Opposite its horn, a gripper's finger servo turns in a small ball bearing. The servo's case carries half of the journal for it. This part is the other half, and it keeps the bearing on.
- Bearing: 6 mm bore, 3 mm wide. The inner ring is 7.4 mm across; the outer ring begins at 7.6 mm.
- The case's half journal is 2 mm long, measured from its shoulder, and ends in a flat face with an M2.5 thread in its centre.
- The bearing must slide 0.5 mm each way from its middle position, because the horn alone locates the finger.
- Horn and bearing sit on the two legs of a yoke. Outside the bearing, the part turns in a notch of the leg, 8.2 mm wide with a round floor and open at the leg's tip.
- A stalled finger loads the bearing with about 120 N across its axis.
- Ten a year.

A stepped, round part of this size comes off the lathe in one chucking: journal, shoulder and hole, then parting off. I use 6061-T6.

The journal is 5.98 mm across, so the 6 mm bearing slides on it. It is 2 mm long. Together with the 2 mm on the case that makes 4 mm between shoulders for a 3 mm bearing, which gives the 0.5 mm each way.

The shoulder is 7.4 mm across and 1.2 mm thick. It covers the inner ring, stays clear of the outer one, and has 0.4 mm to the wall of the 8.2 mm notch. A 2.7 mm hole passes the M2.5 screw that clamps the journal's end on the case. With the bearing at the end of its float, 0.7 mm of its width still rests on the cap, behind the chamfer. If that alone took the 120 N, the pressure would be 29 MPa. A 0.3 mm chamfer leads the bearing on.

The model, in OpenSCAD:

```openscad
// Idler cap. Its shoulder lies on z = 0; its journal seats on the case's.

$fn = 96;

BEARING_BORE = 6;
BEARING_W = 3;
IDLER_CAP_D = 7.4;
IDLER_CAP_T = 1.2;
IDLER_FLOAT = 0.5;  // each way: the horn alone locates the finger, and the bearing slides on its journal to suit the yoke's width
JOURNAL_D = BEARING_BORE - 0.02;
JOURNAL_L = BEARING_W / 2 + IDLER_FLOAT;  // one half on the case, one on the cap
M25_CLEAR = 2.7;
EDGE_BREAK = 0.3;

module cap() {
    rotate_extrude()
        polygon([
            [M25_CLEAR / 2, -IDLER_CAP_T],
            [IDLER_CAP_D / 2, -IDLER_CAP_T],
            [IDLER_CAP_D / 2, 0],
            [JOURNAL_D / 2, 0],
            [JOURNAL_D / 2, JOURNAL_L - EDGE_BREAK],
            [JOURNAL_D / 2 - EDGE_BREAK, JOURNAL_L],
            [M25_CLEAR / 2, JOURNAL_L]
        ]);
}

cap();
```
